This part closes the water tub of a mopping robot and carries its filler. Together they must take 290 ml, poured in by hand, and a small pump draws from below.

Positions are in mm from the floor under the robot's centre, x forward, z up. The tub ends at z 74 with a wall 1.6 thick. Outside, its front is at x −78, its sides at y ±128.6 with 5 mm corners, and its rear at radius 174.4. Inside, it measures about 18,900 mm² there. A notch 30.7 wide, open to the rear from x −162.8, stays free for a release button. In the tub this notch is 36.7 wide between x −162.8 and −166.7, a slot for the button's flange, which ends at z 73.8. The top must close that slot and so keep the button in.

The robot's lid, of radius 162, lies over it with its underside at z 78. Outside the lid the visible rim ends at z 79, level with the neighbouring shell.

The filler's silicone plug stands at (−110, 84): shank 18.7 across and 5 deep, flange 25 across and 1.5 thick, and a pull tab reaching 25 towards the middle. The joint must stay tight for life.

A watertight joint for life points to a weld, so the top is moulded in ABS like the tub. A tongue 1.6 mm thick reaches 1.4 mm down inside the tub's wall, for a shear weld all round. With an overlap of only 0.03 mm it would have next to nothing to melt and would leak, so it is moulded 0.4 mm a side larger than the tub's inside. The lowest 0.5 mm is a lead-in, 0.15 mm a side smaller than the tub, to slip into it. The 0.9 mm above that melts into the wall as the top is pressed home.

The roof lies at z 77.3, 0.7 below the lid, and is 1.6 thick. The plug's flange would foul the lid if it stood on that roof. It sits in a recess 1.6 deep, so it ends at z 77.2. The recess runs on towards the middle, to make room for the tab and a fingertip.

The 18 mm neck grips the plug by 0.35 mm a side and reaches down to z 72. Air above its end could not escape while filling: 3.7 mm × 18,900 mm² is 70 ml, too much to lose. A 2 mm vent at (−130, 0) lets it out, and lets air in as the pump draws. Being open, it can pass a few drops if the tank is tilted.

The model, in build123d:

```python
"""Tank top."""

from functools import cache
from math import acos, atan2, cos, degrees, hypot, radians, sin, tan
from build123d import *

CUT, KEEP = Mode.SUBTRACT, Mode.INTERSECT


def polar(r, angle, about=(0, 0)):
    return about[0] + r * cos(radians(angle)), about[1] + r * sin(radians(angle))


DRAFT, LAND = 0.6, 2.8
SLOPE = tan(radians(DRAFT))
RADIUS = 175
SKIRT = 16
RIM = 79
TOP = 80
TANK_FRONT = -78
TANK_HALF = 128.6
TANK_SEAM = 74
TANK_TOP = 77.3
TANK_WALL = 1.6
LATCH_HALF = 15
LATCH_BACK = -165
LATCH_TRAVEL = 2
FILLER = (-110, 84)
FILLER_D = 18
FILLER_NOTCH = 30
VENT, VENT_D = (-130, 0), 2  # under the lid


def disc(d, at=(0, 0)):
    return Face(Wire.make_circle(d / 2, Plane((*at, 0))))


def outline(*points):
    face = Face(Wire.make_polygon([(*p, 0) for p in points]))
    return face if face.normal_at().Z > 0 else -face


def oblong(x0, x1, y0, y1, r=0):
    face = outline((x0, y0), (x1, y0), (x1, y1), (x0, y1))
    return face.fillet_2d(r, face.vertices()) if r else face


def belt(*circles):
    """The outline of a band round circles (centre, radius), listed anticlockwise."""
    normals = []
    for (a, ra), (b, rb) in zip(circles, circles[1:] + circles[:1]):
        normals.append(degrees(atan2(b[1] - a[1], b[0] - a[0]) - acos((ra - rb) / hypot(b[0] - a[0], b[1] - a[1]))))
    edges = []
    for k, (at, r) in enumerate(circles):
        start, sweep = normals[k - 1], (normals[k] - normals[k - 1]) % 360
        edges.append(Edge.make_three_point_arc(*(polar(r, start + sweep * f, at) for f in (0, 0.5, 1))))
        to, to_r = circles[(k + 1) % len(circles)]
        edges.append(Edge.make_line(polar(r, normals[k], at), polar(to_r, normals[k], to)))
    return Face(Wire(edges))


def rounded_at(solid, z, r):
    """The solid with its edges at that level rounded."""
    return solid.fillet(r, [edge for edge in solid.edges() if all(abs((edge @ f).Z - z) < 1e-4 for f in (0, 0.5, 1))])


def footed(solid, r):
    """An upright wall or post with a fillet round its root."""
    box = solid.bounding_box()
    floor = Solid.make_box(box.size.X + 20, box.size.Y + 20, 1, Plane(box.min - Vector(10, 10, 1)))
    standing = (floor + solid).solid()
    top = standing.faces().filter_by(Plane.XY).sort_by(Axis.Z)[1]
    return (standing.fillet(r, top.inner_wires()[0].edges()) - floor).solid()


def prisms(outlines, z0, z1, draft=0.0, on=Plane.XY, nose=0.0, foot=0.0):
    """Outlines drawn from z0 to z1 of a plane; with draft they narrow toward z1. nose rounds the edges at z1, foot fillets the root at z0."""
    way, solids = 1 if z1 > z0 else -1, []
    z0 -= way * foot / 20  # a root's fillet runs out just inside the floor
    for face in (f for shape in (outlines if isinstance(outlines, list) else [outlines]) for f in shape.faces()):
        solid = Solid.extrude(Pos(Z=z0) * face, (0, 0, z1 - z0))
        if draft:
            walls = [f for f in solid.faces() if f.bounding_box().size.Z > abs(z1 - z0) / 2]
            solid = solid.draft(walls, Plane((0, 0, z0), z_dir=(0, 0, way)), draft)
        if nose:
            solid = rounded_at(solid, z1, nose)
        if foot:
            solid = footed(solid, foot) if way > 0 else footed(solid.mirror(Plane.XY), foot).mirror(Plane.XY)
        solids.append(on.location * solid)
    return solids


def ring(profile, at=(0, 0)):
    """A profile of (radius, z) turned about an upright axis; a third number rounds that corner."""
    section = outline(*(corner[:2] for corner in profile))
    for r, z, radius in (corner for corner in profile if len(corner) > 2):
        section = section.fillet_2d(radius, section.vertices().sort_by_distance((r, z, 0))[:1])
    return Pos(*at) * Solid.revolve(Plane.XZ * section, 360, Axis.Z)


def straight(outlines, z0, z1, mode=Mode.ADD, on=Plane.XY):
    add(prisms(outlines, z0, z1, 0, on), mode=mode)


def drafted(outlines, z0, z1, mode=Mode.ADD, draft=DRAFT, on=Plane.XY, nose=0.0, foot=0.0):
    add(prisms(outlines, z0, z1, draft, on, nose, foot), mode=mode)


def turned(profile, mode=Mode.ADD, at=((0, 0),)):
    add([ring(profile, point) for point in at], mode=mode)


def seat(d, mouth, floor, at=((0, 0),)):
    """A round seat with a lead-in chamfer; a deep one is drafted down to a straight land."""
    way, rest = 1 if floor > mouth else -1, abs(floor - mouth) - 0.3 - LAND
    wall = [(d / 2 + 2 * rest * SLOPE, mouth + way * 0.3), (d / 2, floor - way * LAND)] if rest > 0.3 else [(d / 2, mouth + way * 0.3)]
    turned([(0, mouth), (wall[0][0] + 0.3, mouth), *wall, (d / 2, floor), (0, floor)], CUT, at)


def skin_r(z, depth=0.0):
    """The radius of the side wall, which leans in by its draft."""
    return RADIUS - depth - (z - SKIRT) * SLOPE


def rim_crest():
    return [(skin_r(RIM - 0.7), RIM - 0.7), (skin_r(RIM, 0.7), RIM), (skin_r(RIM, 2.6), RIM)]


LATCH_WALL = LATCH_BACK + LATCH_TRAVEL
LATCH_SLOT_X = LATCH_BACK - 1.68


def tank_plan(inset=0.0):
    """The tank's front and sides; the rim cuts its back."""
    return oblong(-200, TANK_FRONT - inset, inset - TANK_HALF, TANK_HALF - inset, 5 - inset)


def latch_recess(grow=0.0, slot=True):
    """The room for the latch, with the slot for its flange and for the gate on that flange's edge."""
    front, half = LATCH_WALL + 0.16 + grow, LATCH_HALF + 0.35 + grow
    recess = oblong(-230, front, -half, half)
    return recess + oblong(LATCH_SLOT_X - grow, front, -half - 3, half + 3) if slot else recess


def filler_recess(grow=0.0):
    return belt((FILLER, FILLER_D / 2 + 4 + grow), ((FILLER[0], FILLER[1] - FILLER_NOTCH), 8 + grow))


@cache
def make_tank_top():
    under = TANK_TOP - TANK_WALL
    with BuildPart() as top:
        turned([(0, TANK_SEAM), (skin_r(TANK_SEAM), TANK_SEAM), *rim_crest(), (166, TANK_TOP), (0, TANK_TOP)])
        drafted(tank_plan() - latch_recess(slot=False), TANK_SEAM, TOP, KEEP)
        room = ring([(0, 70), (skin_r(70, TANK_WALL), 70), (skin_r(77.2, TANK_WALL), 77.2), (171.8, 77.2), (166, under), (0, under)])
        add(room & prisms(tank_plan(TANK_WALL) - latch_recess(TANK_WALL), 70, TOP)[0], mode=CUT)
        # The weld is a shear joint: a tongue runs all round, drawn as moulded, with 0.4 a side to melt into the tub's wall and a lead-in at its tip
        tip, bore, inner = (disc(2 * skin_r(TANK_SEAM, inset)) & (tank_plan(inset) - latch_recess(inset)) for inset in (TANK_WALL + 0.15, TANK_WALL - 0.4, TANK_WALL + 1.2))
        tongue = prisms(bore, TANK_SEAM - 0.9, TANK_TOP - 0.05)[0] + prisms(tip, TANK_SEAM - 1.4, TANK_SEAM)[0]
        add(tongue - prisms(inner, TANK_SEAM - 1.4, TANK_TOP, DRAFT)[0])
        # The filler's neck, in a recess with a notch for the finger that lifts the plug's tab
        straight(filler_recess(TANK_WALL), TANK_TOP, under - 1.5)
        straight(disc(FILLER_D + 3, FILLER), under, 72)
        straight(filler_recess(), TANK_TOP, under, CUT)
        seat(FILLER_D, under, 72, [FILLER])
        # The vent lets out the air above the neck's end as the tank fills, and lets air in as the pump draws
        straight(disc(VENT_D, VENT), under, TANK_TOP, CUT)
    return top.part


result = make_tank_top()
```
